The driver of our loader sits just ahead of the left rear wheel, sideways, facing right. Close the cabin aft of him, at his right hand; 120 a year.

Datum: the floor under the steering hinge, x aft, y left, z up, in mm.
- Cabin floor: top at z 1,190, ending near x 780. Roof underside: z 2,830.
- Outer wall: inner face at y 1,442 as far as x 1,165, then slanting in to about 1,334 at x 1,585.
- Inner wall: face towards the driver at y 583 up to a shelf whose top is z 2,128; above that, y 308.
- Behind, the wheel arch passes through (x, z) = (1,050, 1,765), (1,290, 2,050) and (1,705, 2,180). Keep 30 clear, as the cabin moves on rubber.

He needs leg and seat room low down, head room further back, and a view to the rear. The walls share a 379 kN side load if the machine rolls over.

The wheel arch takes the space aft of the driver's hips but not aft of his head. So the wall climbs over the arch: from x 770 at the floor it leans back in three flats to x 1,570 at z 2,345, then stands upright to the roof. The closest point to the arch is about 41 mm.

One sheet of 8 mm S355, laser-cut and bent, has no seams across it. Welded to the floor, roof and both side walls, it works as a shear panel in a roll-over, which bare posts could not replace. Its share of that load is to be tested.

The edges follow the neighbours. The inner edge steps from y 583 to 308 where the sheet passes the shelf, with rounded corners in the step. The outer edge slants in with the outer wall.

The window is in the upright flat, 610 × 310 mm with 50 mm corners, leaving plate all round it to carry shear.

The part in FreeCAD (millimetres):

```python
"""Cabin back. Its step stands on the inner wall's shelf. Here y runs to the right, against the brief's datum, so the cabin lies at -y."""

import math
import FreeCAD as App
import Part
from FreeCAD import Vector

CAB_Z = 1190
CAB_TOP = 2830
WALL_T = 8
CAB_INNER_Y = -575
CAB_SHELF_Z = 2120
CAB_WALL = ((90, -300), (330, -1370, 20), (400, -1450, 20), (1165, -1450, 20), (1585, -1340))
CAB_BACK = ((770, CAB_Z), (895, 1545, 20), (1150, 2060, 20), (1570, 2345, 20), (1570, CAB_TOP))
BACK_WINDOW = (620, 1230, 2440, 2750)


def side(y):
    """The upright plane along the machine at y: x to the tail, y up, z to the left."""
    return App.Placement(Vector(0, y, 0), App.Rotation(Vector(1, 0, 0), 90))


def level(z):
    return App.Placement(Vector(0, 0, z), App.Rotation())


def heading(a, b):
    return math.degrees(math.atan2(b[1] - a[1], b[0] - a[0]))


def facet(plane, path, k):
    """The outer skin of leg k of a bent section: x along the leg, y along the bends, z out of the plate."""
    turn = App.Rotation(Vector(0, 0, 1), heading(path[k], path[k + 1])) * App.Rotation(Vector(1, 0, 0), 90)
    return plane * App.Placement(Vector(path[k][0], path[k][1], 0), turn)


def rounding(before, corner, after, radius):
    """Start, middle and end of the arc that rounds a corner."""
    a, b = (before - corner).normalize(), (after - corner).normalize()
    half = a.getAngle(b) / 2
    reach = radius / math.tan(half)
    return corner + a * reach, corner + (a + b).normalize() * (radius / math.sin(half) - radius), corner + b * reach


def joined(arcs):
    edges = []
    for arc, following in zip(arcs, arcs[1:] + arcs[:1]):
        if len(arc) == 3:
            edges.append(Part.Arc(*arc).toShape())
        if (arc[-1] - following[0]).Length > 1e-5:
            edges.append(Part.makeLine(arc[-1], following[0]))
    return Part.Face(Part.Wire(edges))


def outline(*corners):
    points = [Vector(c[0], c[1], 0) for c in corners]
    return joined([rounding(points[k - 1], p, points[(k + 1) % len(points)], c[2]) if len(c) == 3 else (p,)
                   for k, (c, p) in enumerate(zip(corners, points))])


def window(x0, x1, y0, y1, r):
    return outline((x0, y0, r), (x1, y0, r), (x1, y1, r), (x0, y1, r))


def pad(plane, height, face):
    return face.extrude(Vector(0, 0, height)).transformed(plane.toMatrix())


def fold(plane, path, t, spans, low):
    """Bent plate: its section runs along path, t thick to the left of it. spans: from and to along the bends, for each corner.
    low: further corners of a leg's low free edge, as (along the leg, along the bends)."""
    points, ends, pieces = [Vector(c[0], c[1], 0) for c in path], [], []
    for k, corner in enumerate(points):
        if k in (0, len(points) - 1):
            ends.append((corner, corner))
            continue
        before, after = (corner - points[k - 1]).normalize(), (points[k + 1] - corner).normalize()
        skin = rounding(points[k - 1], corner, points[k + 1], path[k][2] + t * (before.cross(after).z > 0))
        ways = (before, (before + after).normalize(), after)
        back = tuple(p + Vector(0, 0, t).cross(way) for p, way in zip(skin, ways))
        pieces.append(pad(plane * level(spans[k][0]), spans[k][1] - spans[k][0], joined([skin, back[::-1]])))
        ends.append((skin[0], skin[2]))
    for k in range(len(points) - 1):
        a, b = (ends[k][1] - points[k]).Length, (ends[k + 1][0] - points[k]).Length
        leg = outline((a, spans[k][0]), *low.get(k, ()), (b, spans[k + 1][0]), (b, spans[k + 1][1]), (a, spans[k][1]))
        pieces.append(pad(facet(plane, path, k), -t, leg))
    return pieces[0].multiFuse(pieces[1:]).removeSplitter()


step = (CAB_SHELF_Z + WALL_T - CAB_BACK[2][1]) / math.sin(math.radians(heading(*CAB_BACK[2:4])))
inner, outer, wide, tip = WALL_T - CAB_INNER_Y, -CAB_WALL[2][1] - WALL_T, WALL_T - CAB_WALL[0][1], -CAB_WALL[4][1] - 6

part = fold(side(0), CAB_BACK, WALL_T, [(inner, outer), (inner, outer), (inner, outer), (wide, tip), (wide, tip)],
            {2: [(step, inner, 28), (step, wide, 36)]})
opening = window(BACK_WINDOW[2] - CAB_BACK[3][1], BACK_WINDOW[3] - CAB_BACK[3][1], *BACK_WINDOW[:2], 50)
part = part.cut(pad(facet(side(0), CAB_BACK, 3), -WALL_T, opening))

result = part
Part.show(result)
```
